The sheet-steel side panels of a plasma etcher stand with their inner face 13 mm off the frame's posts, and at every screw something must keep that distance and take the clamping force. An M5 x 25 screw with a 9.5 mm head passes through a 6.6 mm hole in the 2 mm panel, then through this part, into a thread in the post's 3 mm wall; the post's face is 60 wide, with the screw at its middle. The part must stay on the panel when the panel is taken off, and with six screws in each of two panels, 144 are needed a year.

A screw through an unsupported sheet would pull it in towards the post and leave a dent. A ring 13 long fills the gap, so the force runs from the screw's head through the sheet and the ring into the post.

The ring is 16 across with a 6.6 bore. The head, 9.5 across, therefore presses on sheet that has steel right behind it, and the wider ring stands square on the post. The bore matches the panel's hole and leaves the M5 screw 0.8 of play all round, for the tolerance of a welded frame. Of the screw's 25 mm, 2 + 13 + 3 are used up by panel, ring and post wall, so 7 stand out inside the post.

I turn it from S235 bar and part it off to length. Mild steel can be resistance-welded to the panel's inner face, so no loose spacer drops out when the screws are drawn.

The model, in FreeCAD:

```python
"""Panel boss."""

import FreeCAD as App
import Part
from FreeCAD import Vector

CLEAR = {3: 3.4, 4: 4.5, 5: 5.5, 6: 6.6, 8: 9, 10: 11}
SHEET = 2
SIDE_DEEP = 15
PANEL_BOSS_D = 16

outside = PANEL_BOSS_D
bore = CLEAR[6]
high = SIDE_DEEP - SHEET

ring = Part.makeCylinder(outside / 2, high).cut(Part.makeCylinder(bore / 2, high))

result = ring
Part.show(result)
```
